On top of a servo motor, a box must carry the power receptacle and lead four 2 mm wires to it from inside. Take the receptacle's axis and the motor's flat top as datum. The bracket to stand on reaches 4.5 mm forward, 22.5 mm back, 56 mm to one side and 29 to the other; the frame ahead lies level but must stay free. The wires rise through a 20 x 8 mm window, long side across, centred 10.5 mm behind and 2.5 mm to the wider side, sealed by a 1.5 mm rubber sheet. The receptacle has a 35 mm square flange, M3 holes 27 mm apart, a 30 mm O-ring of 1.5 mm cord, and a back 26 mm across whose solder cups end 9 mm below the flange. The box must bear coolant and immersion to 1 m. It may be 40 mm high; 20,000 are made a year.

The window and the receptacle are offset, so the wires need a bent passage. I make it from two straight openings that meet: a 29.5 mm well from above and an 18 x 32 mm duct from below. Each half of a die forms one, so an A380 casting needs no slides. Both faces are then milled.

The top is 26.5 mm high. The well's floor is at 3.5, which leaves 14 mm under the solder cups for bending the wires. The foot, 27 x 58 mm, stands only on the bracket, and the tower in front clears the frame by 0.5 mm.

A recess 1.2 mm deep squeezes the 1.5 mm rubber by a fifth, and a counterbore of the same depth does so for the O-ring. Four M3 screws hold the foot. Hollows under the two front receptacle screws keep those corners from becoming thick lumps.

The model, in CadQuery:

```python
"""Connector box. Origin on its seat, under the receptacle's centre."""

import math
import cadquery as cq

STOCK = 0.5
DRAFT = 1.5  # outside of the die castings
CORE_DRAFT = 3  # their pockets and cored holes
PIN_DRAFT = 2  # deep cored holes
CAST_R = 1.5
DRILL_POINT = 140  # carbide drills
PITCH = {2.5: 0.45, 3: 0.5, 4: 0.7, 5: 0.8}  # metric coarse threads
CLEAR = {2.5: 2.7, 3: 3.4, 4: 4.5, 5: 5.5}  # their clearance holes
CORD = 1.5
GROOVE_DEEP = 1.2
FRONT_L = 17.5
FRAME_L = 80
REAR_L = 27
Z_FRAME = -FRONT_L - FRAME_L
Z_REAR = Z_FRAME - REAR_L
POWER_X = -102
BOX_H, BOX_W, BOX_L, BOX_BOW, BOX_R, BOX_CLEAR = 26.5, 37.5, 39, 1.5, 3, 0.5
FOOT_W = 58
FOOT_T = 7.5
FOOT_R = 2.5
FOOT_PITCH = (19, 52)
FOOT_X = Z_REAR + REAR_L / 2 - POWER_X
STEP_W, STEP_H = 42, 12
PLATE_L = 8.5
PLATE_W = 7.5
PLATE_R = 4.5
PLATE_SEAT = 6.5
WELL_D, WELL_FLOOR, DUCT, DUCT_H = 29.5, 3.5, (18, 32), 14.5
BOX_CORE_D, BOX_CORE_H = 6, 14
GASKET_GAP = 1.2
GASKET_WEB = 3
GASKET_ROOM = 0.4
POWER_PITCH = 27
POWER_TAP = 8.8
POWER_RING = 30  # O-ring under the flange


def corners(along, across, x=0):
    return [(x + i * along / 2, j * across / 2) for i, j in ((1, 1), (-1, 1), (-1, -1), (1, -1))]


FOOT_HOLES = corners(*FOOT_PITCH, FOOT_X)
POWER_HOLES = corners(POWER_PITCH, POWER_PITCH)


def rounded_rect(length, width, radius):
    return cq.Sketch().rect(length, width).vertices().fillet(radius)


def drafted(sketch, origin, height, angle):
    """The sketch, raised from its origin by height (or sunk, if that is negative), narrowing by the draft angle."""
    return cq.Workplane("XY", origin=origin).placeSketch(sketch).extrude(height, taper=angle)


def tap_drill(m, thread):
    """Diameter and full depth of the drilled hole under a thread of that length."""
    return m - PITCH[m], thread + 1.7 * PITCH[m]


def blind_hole(d, deep, drill_d, drill_deep):
    """A finished hole that goes down from z = 0, with the drill's end below it."""
    tip = drill_deep + drill_d / 2 / math.tan(math.radians(DRILL_POINT / 2))
    return (
        cq.Workplane("XZ")
        .polyline([(0, 0), (d / 2, 0), (d / 2, -deep), (drill_d / 2, -deep), (drill_d / 2, -drill_deep), (0, -tip)])
        .close()
        .revolve(360, (0, 0), (0, 1))
    )


def tapped_hole(m, thread):
    return blind_hole(m, thread, *tap_drill(m, thread))


def duct_outline(grow=0):
    """The box's opening toward the rear bracket."""
    return rounded_rect(DUCT[0] + 2 * grow, DUCT[1] + 2 * grow, BOX_R + grow)


def connector_box_casting():
    """Parted just above its seat; the front stands clear of the frame."""
    front, side = BOX_L / 2 - BOX_BOW / 2, BOX_W / 2
    tower = (
        cq.Sketch()
        .segment((front, side), (-BOX_L / 2, side))
        .segment((-BOX_L / 2, side), (-BOX_L / 2, -side))
        .segment((-BOX_L / 2, -side), (front, -side))
        .arc((front, -side), (front + BOX_BOW, 0), (front, side))
        .assemble()
        .vertices()
        .fillet(BOX_R)
    )
    foot = rounded_rect(REAR_L, FOOT_W, FOOT_R)
    step = rounded_rect(REAR_L - 1, STEP_W, CAST_R)
    plate_seat = rounded_rect(2 * PLATE_L + 0.5, 2 * PLATE_W + 0.5, PLATE_R + 0.25)

    parting = (FOOT_X, 0, BOX_CLEAR)
    box = drafted(foot, parting, FOOT_T - BOX_CLEAR, DRAFT).union(
        drafted(foot, parting, -BOX_CLEAR - STOCK, DRAFT)
    )
    for x, y in corners(REAR_L, FOOT_W, FOOT_X):
        box = box.cut(drafted(plate_seat, (x, y, FOOT_T), PLATE_SEAT - FOOT_T, CORE_DRAFT))
    box = box.union(drafted(step, parting, STEP_H - BOX_CLEAR, DRAFT))
    box = box.union(drafted(tower, (0, 0, BOX_CLEAR), BOX_H + STOCK - BOX_CLEAR, DRAFT))
    well = (
        cq.Workplane("XY", origin=(0, 0, BOX_H + STOCK))
        .circle(WELL_D / 2)
        .extrude(WELL_FLOOR - BOX_H - STOCK, taper=PIN_DRAFT)
    )
    # The duct, and a hollow under each front corner
    duct = drafted(duct_outline(), (FOOT_X, 0, -STOCK), DUCT_H + STOCK, CORE_DRAFT)
    hollows = (
        cq.Workplane("XY", origin=(0, 0, BOX_CLEAR))
        .pushPoints([p for p in POWER_HOLES if p[0] > 0])
        .circle(BOX_CORE_D / 2)
        .extrude(BOX_CORE_H, taper=CORE_DRAFT)
    )
    return box.cut(well).cut(duct).cut(hollows)


# Seat and top machined flat
box = connector_box_casting().intersect(
    cq.Workplane("XY").box(2 * FOOT_W, 2 * FOOT_W, BOX_H, centered=(True, True, False))
)
gasket_seat = (
    cq.Workplane("XY", origin=(FOOT_X, 0, 0))
    .placeSketch(duct_outline(GASKET_WEB + GASKET_ROOM))
    .extrude(GASKET_GAP)
)
ring_seat = cq.Workplane("XY", origin=(0, 0, BOX_H)).circle(POWER_RING / 2 + CORD).extrude(-GROOVE_DEEP)
foot_holes = cq.Workplane("XY").pushPoints(FOOT_HOLES).circle(CLEAR[3] / 2).extrude(FOOT_T)
box = box.cut(gasket_seat).cut(ring_seat).cut(foot_holes)
for x, y in POWER_HOLES:
    box = box.cut(tapped_hole(3, POWER_TAP).translate((x, y, BOX_H)))

result = box
```
